A motor's rotor has 42 arc magnets to be bonded evenly inside a steel ring of 84.2 mm bore. Each magnet spans 7°, is 1.2 mm thick and 15 mm long, and its rear end must stop 1.4 mm short of the hub's flat face. We want something that sets their pitch and depth while the adhesive cures and then stays in, turning at up to 1,404 rpm round a fixed stator of 81 mm. It mustn't stand further inward than the magnets do. The motor works in air of up to 80 °C and adds its own heat. Quantity: 1,000 a year.

This is a thin ring with 42 small fingers, and 1,000 a year don't pay for a mould, so it is sintered from PA12, which is also non-magnetic.

The ring is 1.4 mm high and lies against the hub, so the magnets stop on it at the right depth. From it a finger reaches 5 mm forward into each gap. The pitch is 360 / 42 = 8.57° and a magnet takes 7°, which leaves 1.13 mm at the narrow inner side. Fingers 0.8 mm wide leave 0.33 mm of that for adhesive and for the 0.2 mm or so that sintering can add to them. Fingers of 1 mm would leave only 0.13 mm, and might not go in. Each magnet is pushed against the finger on the same side of it, so that this room doesn't upset the pitch. A third of the magnet's length is enough to hold it straight.

Outside, the comb is 84 mm, to bond into the steel ring. If sintering leaves it 0.2 mm too big, it still goes into the 84.2 mm bore; at 84.16 mm it would have only 0.04 mm of room. Its own bore is 82.4 mm, while the magnets come in to 81.8 mm, so it stays 0.7 mm clear of the stator. A comb that comes out 0.2 mm small can sit 0.2 mm to one side, and then comes in just as far as the magnets, 0.4 mm from the stator. With a bore of 82.2 mm it would stand 0.1 mm further inward than they do.

The model, in build123d:

```python
"""Magnet comb. Lies against the hub: its ring stops the magnets, and its fingers hold them at their pitch.

The magnets stop at z = 0; the hub's flat face is at z = 1.4, and the fingers point down, which is forward.
"""

from build123d import *

PRINT_PLAY = 0.2  # across a printed piece
OUTPUT_BEARING = (40, 50, 6, 43)  # 6708
CARRIER_BEARING = (15, 21, 4, 17)  # 6702
ROTOR_BEARING = (10, 15, 4, 11.4)  # 6700
OUTPUT_NEEDLES, FIRST_NEEDLES = (7, 10, 8), (4, 7, 7)  # two cages in an output planet, one in a first planet
WASHER_THICK = 0.5
INNER_SHIM = (40.1, 42, 0.2)
OUTPUT_WIDTH, FIRST_WIDTH = 2 * OUTPUT_NEEDLES[2], FIRST_NEEDLES[2]
END_PLAY = 0.1  # each side of a planet
PLANET_LIFT = WASHER_THICK + END_PLAY
DOWEL_PROUD = 3
FLANGE_PROUD = 1
FLANGE_HEAD = 2.5
FLANGE_LENGTH = FLANGE_HEAD + INNER_SHIM[2] + OUTPUT_BEARING[2]
CAP_LENGTH = 6.5
BAND_LENGTH = 13.5
BODY_D = 96
HOUSING_LENGTH = 32.5
BOSS_TOP = 24
STATOR_SHOULDER = 10
LID_WEB = 1.2
RUNNING_GAP = 0.5  # between a turning face and its neighbour
DOG_HEIGHT = 3
OUTPUT_POSTS = OUTPUT_WIDTH + 2 * PLANET_LIFT
FIRST_POSTS = FIRST_WIDTH + 2 * PLANET_LIFT
CAGE_COLLAR = 0.5
OUTPUT_CAGE_LENGTH = OUTPUT_POSTS + CAGE_COLLAR + OUTPUT_BEARING[2]
FIRST_PIN_LENGTH = 14
FIRST_CAGE_PLATE = 2.5
FIRST_CAGE_LENGTH = FIRST_POSTS + FIRST_CAGE_PLATE
CARRIER_DISC = FIRST_PIN_LENGTH - FIRST_CAGE_LENGTH
CARRIER_LENGTH = CARRIER_BEARING[2] + RUNNING_GAP + CARRIER_DISC
STATOR_D = 81
STACK = 15
POLES, AIR_GAP, MAGNET_THICK, MAGNET_ARC = 42, 0.4, 1.2, 7
YOKE_BORE = STATOR_D + 2 * (AIR_GAP + MAGNET_THICK)
COMB_BORE, COMB_FINGER, COMB_FINGER_LENGTH = 82.4, 0.8, 5
HUB_DISC = 2.6
FLANGE_Z = DOWEL_PROUD
CAP_Z = FLANGE_Z + FLANGE_PROUD
BAND_Z = CAP_Z + CAP_LENGTH
HOUSING_Z = BAND_Z + BAND_LENGTH
PLATE_Z = HOUSING_Z + HOUSING_LENGTH
OUTPUT_CAGE_Z = FLANGE_Z + FLANGE_LENGTH
OUTPUT_CAGE_TOP = OUTPUT_CAGE_Z + OUTPUT_CAGE_LENGTH
CARRIER_Z = OUTPUT_CAGE_TOP - CARRIER_BEARING[2]
FIRST_CAGE_Z = CARRIER_Z + CARRIER_LENGTH
FIRST_CAGE_TOP = FIRST_CAGE_Z + FIRST_CAGE_LENGTH
LID_Z = HOUSING_Z + BOSS_TOP
LID_CEILING = FIRST_CAGE_TOP + RUNNING_GAP - LID_Z
LID_TOP = LID_CEILING + LID_WEB
LOW_BEARING_Z = LID_Z + LID_TOP + END_PLAY - ROTOR_BEARING[2]
HUB_Z = LOW_BEARING_Z + ROTOR_BEARING[2] + RUNNING_GAP
STATOR_Z = HOUSING_Z + STATOR_SHOULDER
HUB_RIM_TOP = PLATE_Z - DOG_HEIGHT - RUNNING_GAP - HUB_Z
HUB_RIM_FOOT = HUB_RIM_TOP - HUB_DISC
COMB_RING = HUB_Z + HUB_RIM_FOOT - STATOR_Z - STACK
UP = (Align.CENTER, Align.CENTER, Align.MIN)

with BuildPart() as comb:
    with BuildSketch():
        with PolarLocations(COMB_BORE / 2, POLES, (MAGNET_ARC + 360 / POLES) / 2):
            Rectangle(4 * MAGNET_THICK, COMB_FINGER)
    extrude(amount=-COMB_FINGER_LENGTH)
    Cylinder(BODY_D / 2, COMB_RING, align=UP)
    Cylinder((YOKE_BORE - PRINT_PLAY) / 2, 2 * STACK, mode=Mode.INTERSECT)
    Hole(COMB_BORE / 2)

result = comb.part
```
